- Task: fix a 4 mm carbon mast rod to its foot on a drone, so that it neither turns nor lifts, and let it come off for repair.
- Datum: the shoulder of the foot, 17 mm across.
- From the shoulder rises an M8 x 1.25 stud, 10.5 mm high; its first 2 mm are relieved. The rod comes up through the stud's middle and on above.
- Load: about 1.5 N sideways from a GPS head 93 mm above the shoulder.
- Vibration from four rotors; dry outdoor air.
- 1,000 a year are needed.

The collar must do two things in line: screw on to the stud and hold the rod above it. I turn it from 6061 bar, 20 mm high, and anodise it.

The M8 thread is 11.5 mm deep on a 10.5 mm stud, so the collar seats on the shoulder before the stud bottoms. Above the thread the bore closes to 4.1 mm and guides the rod for another 6.5 mm.

An M3 cross hole at 16.5 mm lets a set screw 3 mm long press on the rod. The wall there is about 4 mm, so the 3 mm screw has its full length in thread and does not stand out to catch a cable. The rotors' vibration would work bare threads loose and free the rod, so the M8 thread and the set screw both take medium threadlocker, which hand tools still break for a repair.

Outside, the collar matches the shoulder's 17 mm for the first 7 mm and then tapers to 11 mm, since less metal is needed round the rod. The cone is cut in a second chucking.

The model, in FreeCAD:

```python
"""Mast collar. Screws onto the foot."""

import FreeCAD as App
import Part
from FreeCAD import Vector

MAST_FIT = 4.1
COLUMN_D = 17
STUD_D = 8
COLLAR_H, COLLAR_STRAIGHT, COLLAR_TOP_D, COLLAR_SCREW_Z = 20, 7, 11, 16.5


def half_section(points):
    """Radius and height, to be revolved about Z."""
    corners = [Vector(r, 0, z) for r, z in points]
    return Part.Face(Part.makePolygon(corners + corners[:1]))


COLLAR_THREAD, COLLAR_DRILL = 11.5, 13.5

outer, core = COLUMN_D / 2, 6.8 / 2
collar = half_section([
    (STUD_D / 2, 0),
    (outer - 0.5, 0),
    (outer, 0.5),
    (outer, COLLAR_STRAIGHT),
    (COLLAR_TOP_D / 2, COLLAR_H - 0.6),
    (COLLAR_TOP_D / 2 - 0.7, COLLAR_H),
    (MAST_FIT / 2, COLLAR_H),
    (MAST_FIT / 2, COLLAR_DRILL),
    (core, COLLAR_DRILL),
    (core, COLLAR_THREAD),
    (STUD_D / 2, COLLAR_THREAD),
]).revolve(Vector(0, 0, 0), Vector(0, 0, 1), 360)
screw = Part.makeCylinder(3 / 2, outer, Vector(0, 0, COLLAR_SCREW_Z), Vector(0, 1, 0))

result = collar.cut(screw)
Part.show(result)
```
